Three metal connectors on the head of a plastic-cased drive have to be joined electrically and brought to one earth terminal for a standard 6.3 x 0.8 mm receptacle, pushed on from the front. Positions are from the drive's axis, in mm, left positive seen from the front. The connectors' shanks are 10 mm at (14.5, 33.4) and 8 mm at (-2.4, 37) and (-16.4, 31); their collars and rear nuts clamp whatever lies between. The flat face behind is 47.2 wide and reaches up to 44.3, its top crowned to a radius of 74.6 and its upper corners rounded to 8.4. Below it the case's body runs forward with a crowned top at 24.4, radius 110. An M2 thread is available at (-10.9, 37.8). Outdoor-grade finish isn't needed, but splashes are normal; 4,000 a year.

The connectors already clamp whatever lies under their collars, so a bare metal sheet there joins all three shells without wires. Stainless 304 stays bright in splashes with no coating that could insulate it. It is 0.8 mm thick, as the terminal demands, so the earth blade can be bent out of the same sheet. Laser cutting needs no special tool. The one bend needs a die narrower than the 8.3 mm notch round the blade, because the plate's edge beside the notch reaches 3 to 5 mm past the bend line and would foul a full-length die.

- The plate is 46.4 mm wide, just inside the face behind it. Its lower edge follows the body's crown.
- The holes are 10.4 and 8.4 mm, with play for the laser and the moulded case. A 2.4 mm hole takes the M2 screw.
- The blade is 6.3 mm wide and reaches 13 mm forward, its underside 26.1 mm above the axis, so a receptacle clears the body. Reliefs of 1 mm beside it keep the bend, 0.8 mm inside radius, from tearing.
- A slot 0.9 mm wide splits the tip, so it takes one 6.3 mm receptacle or a 2.8 mm one on each prong.

The model, in CadQuery:

```python
"""Contact plate."""

import math
import cadquery as cq


LASER_PLAY = 0.4
WIDTH = 48
BODY_TOP = (24.4, 110)
HEAD_TOP = (44.7, 75)
EDGE_R = 0.5
PLATE_T = 0.8
PLATE_INSET = 0.8
PLATE_R = 8
PLATE_GAP = 0.4
SUPPLY_AT, BUS_OUT_AT, BUS_IN_AT = (14.5, 33.4), (-2.4, 37), (-16.4, 31)
SUPPLY_SHANK = 10
BUS_SHANK = 8
SHANKS = [(SUPPLY_AT, SUPPLY_SHANK), (BUS_OUT_AT, BUS_SHANK), (BUS_IN_AT, BUS_SHANK)]
PLATE_SCREW_AT = (-10.9, 37.8)
BLADE_X, BLADE_Y, BLADE_W, BLADE_L, BLADE_BEND_R = -2.4, 26.1, 6.3, 13, 0.8  # DIN 46244 tab 6.3 x 0.8; y is its underside
BLADE_SLOT, BLADE_HOLE, BLADE_RELIEF = (0.9, 6.5), (1, 3), 1  # width and length; diameter and place from the tip

bend_y = BLADE_Y + PLATE_T + BLADE_BEND_R


def plate_outline():
    """The contact plate's face, with the notch that its blade is bent from."""
    half = WIDTH / 2 - PLATE_INSET
    top, top_r = HEAD_TOP[0] - PLATE_INSET, HEAD_TOP[1] - PLATE_INSET
    bottom, bottom_r = BODY_TOP[0] + PLATE_GAP, BODY_TOP[1] + PLATE_GAP
    top_edge = top - top_r + math.sqrt(top_r**2 - half**2)
    bottom_edge = bottom - bottom_r + math.sqrt(bottom_r**2 - half**2)
    plan = (
        cq.Sketch()
        .arc((-half, bottom_edge), (0, bottom), (half, bottom_edge))
        .segment((half, top_edge))
        .arc((0, top), (-half, top_edge))
        .close()
        .assemble()
        .vertices(">Y")
        .fillet(PLATE_R)
        .reset()
        .vertices("<Y")
        .fillet(EDGE_R)
        .reset()
        .push([(BLADE_X, bend_y - BLADE_L / 2)])
        .rect(BLADE_W + 2 * BLADE_RELIEF, BLADE_L, mode="s")
        .reset()
    )
    for at, d in SHANKS + [(PLATE_SCREW_AT, 2)]:
        plan = plan.push([at]).circle((d + LASER_PLAY) / 2, mode="s").reset()
    return plan


def blade_outline(length):
    """The earth blade from its tip at y = 0: it takes one 6.3 receptacle, or one of 2.8 on each prong."""
    hole_x = (BLADE_W + BLADE_SLOT[0]) / 4
    return (
        cq.Sketch()
        .push([(0, length / 2)])
        .rect(BLADE_W, length)
        .reset()
        .vertices("<Y")
        .chamfer(0.8)
        .reset()
        .slot(2 * BLADE_SLOT[1] - BLADE_SLOT[0], BLADE_SLOT[0], angle=90, mode="s")
        .push([(hole_x, BLADE_HOLE[1]), (-hole_x, BLADE_HOLE[1])])
        .circle(BLADE_HOLE[0] / 2, mode="s")
        .reset()
    )


plate = cq.Workplane("XY").placeSketch(plate_outline()).extrude(PLATE_T)

inner, outer, diagonal = BLADE_BEND_R, BLADE_BEND_R + PLATE_T, math.sqrt(0.5)
bend = (
    cq.Workplane("YZ", origin=(BLADE_X, bend_y, -BLADE_BEND_R))
    .moveTo(0, inner)
    .lineTo(0, outer)
    .threePointArc((-outer * diagonal, outer * diagonal), (-outer, 0))
    .lineTo(-inner, 0)
    .threePointArc((-inner * diagonal, inner * diagonal), (0, inner))
    .close()
    .extrude(BLADE_W / 2, both=True)
)

blade = (
    cq.Workplane("XZ", origin=(BLADE_X, BLADE_Y, -BLADE_L))
    .placeSketch(blade_outline(BLADE_L - BLADE_BEND_R))
    .extrude(-PLATE_T)
)

result = plate.union(bend).union(blade)
```
